In a 3000 rpm servo motor the rotor core is built from two equal packs, each 17.5 mm tall, and this piece is one sheet of them. It slides onto a 17.97 mm shaft seat, bonded, where a 4 mm wide key stands 1.5 mm proud and passes 3.8 N m. Round each pack sit eight arc magnets, evenly spaced, each spanning 41° with an inner radius of 17.3 mm, over 0.05 mm of adhesive. The stator has twelve slots, so the pull between magnets and teeth repeats every 15°; the two rows of magnets must stand 7.5° apart to cancel it. Tooling money is tight, and 420,000 sheets are needed a year.

Both packs should come from one die, so the 7.5° offset has to be in the sheet itself. I place the magnets' positions 3.75° off the key notch. Turn one pack over and they stand 3.75° off the other way.

The sheet is 0.5 mm M400-50A, thirty-five to a pack. Bore and outline are cut in one stroke, which keeps them concentric.

The outside is 34.5 mm, the magnets' inner diameter less the adhesive. Eight ribs, 1 mm wide and 0.7 mm high, stand in the 4° gaps between magnets and space them while the adhesive cures.

The bore is 18 mm, which leaves 0.03 mm for retaining compound. The notch is 4.03 mm wide and 1.8 mm deep, so the key bears on its sides and clears the bottom by 0.3 mm. Corners of 0.25 mm keep sharp points off the punch.

The model, in FreeCAD:

```python
"""Rotor lamination."""

import FreeCAD as App
import Part
from FreeCAD import Vector

SHEET_T = 0.5
POLES = 8
SKEW = 7.5
ROTOR_D = 40.6
MAGNET_T = 3
BOND = 0.05
CORE_OUT_D = ROTOR_D - 2 * (MAGNET_T + BOND)
CORE_BORE = 18
ROTOR_KEY_W = 4
NOTCH_DEPTH = 1.8
NOTCH_R = 0.25
SPACER_W, SPACER_H, SPACER_R = 1, 0.7, 0.25
KEY_FIT = 0.03  # play of the key in the notch


def rounded_box(x, length, width, radius):
    box = Part.makeBox(length, width, SHEET_T, Vector(x, -width / 2, 0))
    return box.makeFillet(radius, [e for e in box.Edges if e.BoundBox.ZLength > SHEET_T / 2])


def rotor_outline():
    core = Part.makeCylinder(CORE_OUT_D / 2, SHEET_T)
    rib = rounded_box(CORE_OUT_D / 2 - SPACER_H, 2 * SPACER_H, SPACER_W, SPACER_R)
    ribs = [rib.rotated(Vector(0, 0, 0), Vector(0, 0, 1), i * 360 / POLES) for i in range(POLES)]
    outline = core.multiFuse(ribs).removeSplitter()
    # ribs that space the magnets; they stand half the skew off the key, so that a pack which is turned over gives all of it
    return outline.rotated(Vector(0, 0, 0), Vector(0, 0, 1), 180 / POLES + SKEW / 2)


def rotor_bore():
    bore = Part.makeCylinder(CORE_BORE / 2, SHEET_T)
    notch = rounded_box(0, CORE_BORE / 2 + NOTCH_DEPTH, ROTOR_KEY_W + KEY_FIT, NOTCH_R)
    return bore.fuse(notch).removeSplitter()


lamination = rotor_outline().cut(rotor_bore()).removeSplitter()

result = lamination
Part.show(result)
```
